An outdoor cabinet with 100 W of equipment needs a roof that sheds rain and lets warm air out. Measure x from the cabinet's middle, y back from the door's face, and z from the top of the ceiling.

- The body's sides are at x ±300 and its back at y 450. The wall behind is at y 470.
- The door is 18 deep, and the body's front is at y 24. The door's top edge is at z −2. The door swings forward, and the roof must not catch it.
- An air cap, 330 × 150, stands on the ceiling, centred at y 237 and reaching z 37. Air leaves it to front and rear at z 17 to 29.
- Two angle bearers, 405 long and 20 high, stand on the ceiling and are joined to the inside of the roof's sides.

It carries rain, wind and its own weight. Water should not be led to the wall. We need 2,000 a year, without dedicated press tools.

Rain must run forward, so the top falls 2.8° toward the door, 22 mm over the depth, from z 74 at the rear. It is 1.5 mm galvanised sheet, turret punched, folded down on four sides, welded at the corners and powder coated.

The roof is 606 × 454 mm. Its sides and back reach 14 mm below the ceiling's top, with 1.5 mm of gap at each side and 2.5 mm at the back, so run-off drips outside the body. Over the door the skirt is cut back to z 5, which is 7 mm above the door's edge. The front edge is folded under by 12 mm, which stiffens it.

Air leaves by 18 louvres in front and 18 behind, each 45 mm long and open downward. One standard louvre tool makes them all. They stand out by 4 mm, so 12 mm stays free between the rear ones and the wall.

The part in CadQuery (millimetres):

```python
"""Roof. Here z = 0 is the underside of the body, 817 below the top of the ceiling; x and y are as in the brief."""

from math import cos, radians, sin, tan
import cadquery as cq

T = 1.5
BEND = 2 * T
SEAM = 0.2
RELIEF = 3.5
WIDTH = 600
DEPTH = 450
ROOF_W, ROOF_D, ROOF_TOP, SLOPE = WIDTH + 6, DEPTH + 4, 891, 2.8
SKIRT_Z, BROW_Z, BROW_Y, BROW_LIP = 803, 822, 26, 12  # lower edge, and the notch over the door
LOUVRE, LOUVRE_PITCH, LOUVRE_COUNT = (45, 9, 4), (60, 15), (9, 2)
LOUVRE_Z, REAR_LOUVRE_Z = 843, 865

LOUVRE_FIELDS = [
    cq.Plane(origin=(0, 0, LOUVRE_Z), xDir=(1, 0, 0), normal=(0, -1, 0)),
    cq.Plane(origin=(0, ROOF_D, REAR_LOUVRE_Z), xDir=(-1, 0, 0), normal=(0, 1, 0)),
]


def pan(width, length, depth, slope=0):
    """A sheet with four walls folded down from z = 0; it falls toward -y."""
    # Corner gaps and reliefs are welded shut and dressed before coating; the weld metal is left out
    angle = radians(slope)

    def block(inset):
        y = length / 2 - inset
        rear = -inset * tan(angle) - inset / cos(angle)
        front = rear - 2 * y * tan(angle)
        return (
            cq.Workplane("YZ")
            .polyline([(-y, -depth), (y, -depth), (y, rear), (-y, front)])
            .close()
            .extrude(width / 2 - inset, both=True)
            .faces(">Z")
            .edges()
            .fillet(BEND - inset)
        )

    top = cq.Plane(
        origin=(0, 0, -length / 2 * tan(angle)),
        xDir=(1, 0, 0),
        normal=(0, -sin(angle), cos(angle)),
    )
    reliefs = (
        cq.Workplane(top)
        .rarray(width, length / cos(angle), 2, 2)
        .box(2 * RELIEF, 2 * RELIEF, 2 * RELIEF, combine=False)
    )
    seams = (
        cq.Workplane("XY", origin=(0, 0, -depth))
        .rarray(width, length - 2 * T - SEAM, 2, 2)
        .box(2 * T, SEAM, depth, centered=(True, True, False), combine=False)
    )
    return block(0).cut(block(T)).cut(reliefs).cut(seams)


length, width, high = LOUVRE
louvre = (  # open downward
    cq.Workplane("XZ")
    .workplane(offset=width / 2)
    .polyline([(-length / 2, 0), (length / 2, 0), (length / 2 - high, high), (high - length / 2, high)])
    .close()
    .extrude(-width)
    .intersect(
        cq.Workplane("YZ")
        .polyline([(-width / 2, 0), (width / 2, 0), (-width / 2, high)])
        .close()
        .extrude(length, both=True)
    )
)

roof = pan(ROOF_W, ROOF_D, ROOF_TOP - SKIRT_Z, SLOPE).translate((0, ROOF_D / 2, ROOF_TOP))

notch = (  # notch over the door
    cq.Workplane("YZ")
    .polyline([
        (0, 0),
        (BROW_Y, 0),
        (BROW_Y, BROW_Z),
        (T + SEAM, BROW_Z),
        (T + SEAM, BROW_Z + BEND),
        (0, BROW_Z + BEND),
    ])
    .close()
    .extrude(ROOF_W / 2, both=True)
)
roof = roof.cut(notch)

outer = BEND - BEND * cos(radians(45))
inner = BEND - (BEND - T) * cos(radians(45))
hem = (  # the front edge is folded under
    cq.Workplane("YZ", origin=(0, 0, BROW_Z))
    .moveTo(0, BEND)
    .threePointArc((outer, outer), (BEND, 0))
    .lineTo(BROW_LIP, 0)
    .lineTo(BROW_LIP, T)
    .lineTo(BEND, T)
    .threePointArc((inner, inner), (T, BEND))
    .close()
    .extrude(ROOF_W / 2 - T - SEAM, both=True)
)
roof = roof.union(hem)

hood = louvre.val()
hollow = louvre.translate((0, 0, -T)).val()
for field in LOUVRE_FIELDS:
    grid = cq.Workplane(field).rarray(*LOUVRE_PITCH, *LOUVRE_COUNT)
    roof = roof.union(grid.eachpoint(lambda loc: hood.moved(loc), True))
    roof = roof.cut(grid.eachpoint(lambda loc: hollow.moved(loc), True))

result = roof
```
